Two loose rings, 16.0 mm across, are forced onto a 12.7 ± 0.13 mm tube by this piece, which a fitter turns by spanner 1¼ turns past finger-tight. All positions run from the end face of the stainless fitting body. Towards the body, its 3/4-20 UNEF male thread is full from 0.9 to 8.7 mm and a hexagon shoulder stands at 11.6 mm; at least 1 mm must stay free there after tightening. Away from the body, the rear ring ends at 7.9 mm in a face sloped at 75° to the axis, and the fitting may reach 15 mm. The thrust is about 12 kN. The rings swell under it, yet the nut must come off again for service, without seizing. It works in clean rooms and damp plant rooms alike; 10,000 a year.

Damp air and a stainless body point to 316 stainless, but the pair would gall under 12 kN. The inside is therefore silver plated, and the thread is cut with 0.2 mm of play on the pitch diameter to leave room for the plating.

The nut is turned from sawn 7/8 in hexagon bar, with the flats left as drawn. The wall at the 19.3 mm thread relief is 1.46 mm; the next smaller stock, 13/16 in, would leave 0.7 mm under the spanner. The section there is 135 mm², so the thrust gives 89 MPa.

The drive face slopes at 75° to match the rear ring. A 16.5 mm counterbore leaves the rings 0.25 mm a side and limits their swelling, so the nut still draws off. The tube hole is 12.95 mm.

At finger-tight the mouth stands 4.3 mm from the shoulder. Tightening takes 1.6 mm and leaves 2.7 mm. The 9.0 mm thread still covers the body's end after that travel.

The part in CadQuery (millimetres):

```python
"""Nut: z = 0 at its mouth, and +z points away from the body.

At finger-tight the mouth lies 7.3 mm from the body's end face, towards the hexagon.
HEX_END, BODY_L, TUBE_HELIX_START and the _AT places count from the body's far end, 35.6 mm before that face.
The front and back ferrules are the two loose rings; the back one is the rear ring.
"""

import cadquery as cq
import math

INCH = 25.4
THREAD_ANGLE = 60
HEX_END = 24.0
TUBE_D = INCH / 2  # takes 1/2 in tube to ASTM A269
TUBE_FIT_D = TUBE_D + 0.15  # socket and ferrule bores take tube up to 0.13 oversize
TUBE_PITCH = INCH / 20
TUBE_ROOT_W = 0.2
TUBE_HELIX_START = 25.7
BODY_L = 35.6
CONE_D, CONE_ANGLE = 15.3, 20  # closes the front ferrule's nose, and wedges it after 1.0 of the 1.6 pull-up
FRONT_L = 7.0
FRONT_NOSE_D = 13.7
RECESS_D, RECESS_ANGLE = 15.0, 45  # cams the back ferrule into the tube
BACK_L = 3.8
BACK_NOSE_D = 13.5
HEEL_D, DRIVE_ANGLE = 13.8, 75  # drive faces of back ferrule and nut
NUT_AF, NUT_L = 7 / 8 * INCH, 17.5
NUT_FACE_D, NUT_ANGLE = 21.2, 60
NUT_MOUTH_D = 19.5
COLLAR_D, COLLAR_START, COLLAR_EDGE = 21.9, 14.9, 0.3
NUT_MINOR_D, NUT_ROOT_D, NUT_THREAD_L = 17.8, 19.1, 9.0  # pitch diameter 18.35, class 2B with room for the silver
NUT_RELIEF_D, NUT_RELIEF_END = 19.3, 11.5
COUNTERBORE_D = 16.5  # limits the ferrules' swelling
NUT_BORE_D, NUT_BORE_EDGE = TUBE_FIT_D + 0.1, 0.2
NUT_GAP = 4.3  # to the body's hexagon; pulling up by 1 1/4 turns takes 1.6 of it
NUT_TURNED = -4  # against the body's flats


def cone_length(d1, d2, angle):
    """Length of a cone between two diameters; the angle is to the axis."""
    return abs(d2 - d1) / 2 / math.tan(math.radians(angle))


NUT_AC = NUT_AF / math.cos(math.radians(30))
FRONT_AT = BODY_L - cone_length(CONE_D, FRONT_NOSE_D, CONE_ANGLE)
BACK_AT = FRONT_AT + FRONT_L - cone_length(RECESS_D, BACK_NOSE_D, RECESS_ANGLE)
NUT_AT = HEX_END + NUT_GAP
NUT_DRIVE_Z = BACK_AT + BACK_L + cone_length(HEEL_D, NUT_BORE_D, DRIVE_ANGLE) - NUT_AT
NUT_HELIX_START = (TUBE_HELIX_START - NUT_AT + TUBE_PITCH * (180 + NUT_TURNED) / 360) % TUBE_PITCH - TUBE_PITCH
NUT_THREAD = [
    (NUT_MOUTH_D, 0),
    (NUT_MINOR_D, cone_length(NUT_MOUTH_D, NUT_MINOR_D, 45)),
    (NUT_MINOR_D, NUT_THREAD_L),
    (NUT_RELIEF_D, NUT_THREAD_L),
    (NUT_RELIEF_D, NUT_RELIEF_END),
]
FERRULE_ROOM = [
    (COUNTERBORE_D, NUT_RELIEF_END),
    (COUNTERBORE_D, NUT_DRIVE_Z - cone_length(NUT_BORE_D, COUNTERBORE_D, DRIVE_ANGLE)),
    (NUT_BORE_D, NUT_DRIVE_Z),
    (NUT_BORE_D, NUT_L - NUT_BORE_EDGE),
    (NUT_BORE_D + 2 * NUT_BORE_EDGE, NUT_L),
]


def half_section(outline):
    """The sketch between a turned outline and the axis."""
    points = [(0, outline[0][1]), *[(d / 2, z) for d, z in outline], (0, outline[-1][1])]
    return cq.Workplane("XZ").polyline(points).close()


def corner_cones(front_d, front_z, rear_d, rear_z, across_corners, angle):
    """The outline that chamfers a hexagon's corners at both ends."""
    d = math.ceil(across_corners)
    return [(front_d, front_z), (d, front_z + cone_length(front_d, d, angle)),
            (d, rear_z - cone_length(rear_d, d, angle)), (rear_d, rear_z)]


def thread_groove(crest_d, root_d, root_w, pitch, start, end):
    """The turns of a right-hand thread's groove, open just past the crests."""
    root, top = root_d / 2, crest_d / 2 + math.copysign(0.05, crest_d - root_d)
    width = root_w + 2 * abs(top - root) * math.tan(math.radians(THREAD_ANGLE / 2))
    turn = (
        cq.Workplane("XZ")
        .polyline([(root, -root_w / 2), (top, -width / 2), (top, width / 2), (root, root_w / 2)])
        .close()
        .sweep(cq.Wire.makeHelix(pitch, pitch, root), isFrenet=True)
    )
    return [turn.translate((0, 0, start + n * pitch)) for n in range(math.ceil((end - start) / pitch))]


cones = corner_cones(NUT_FACE_D, 0, COLLAR_D, COLLAR_START, NUT_AC, NUT_ANGLE)
collar = [(COLLAR_D, NUT_L - COLLAR_EDGE), (COLLAR_D - 2 * COLLAR_EDGE, NUT_L)]
nut = (
    cq.Workplane("XY")
    .polygon(6, NUT_AC)
    .extrude(NUT_L)
    .intersect(half_section(cones + collar).revolve())
    .cut(half_section(NUT_THREAD + FERRULE_ROOM).revolve())
)
for turn in thread_groove(NUT_MINOR_D, NUT_ROOT_D, TUBE_ROOT_W, TUBE_PITCH, NUT_HELIX_START, NUT_THREAD_L + TUBE_PITCH / 2):
    nut = nut.cut(turn)

result = nut
```
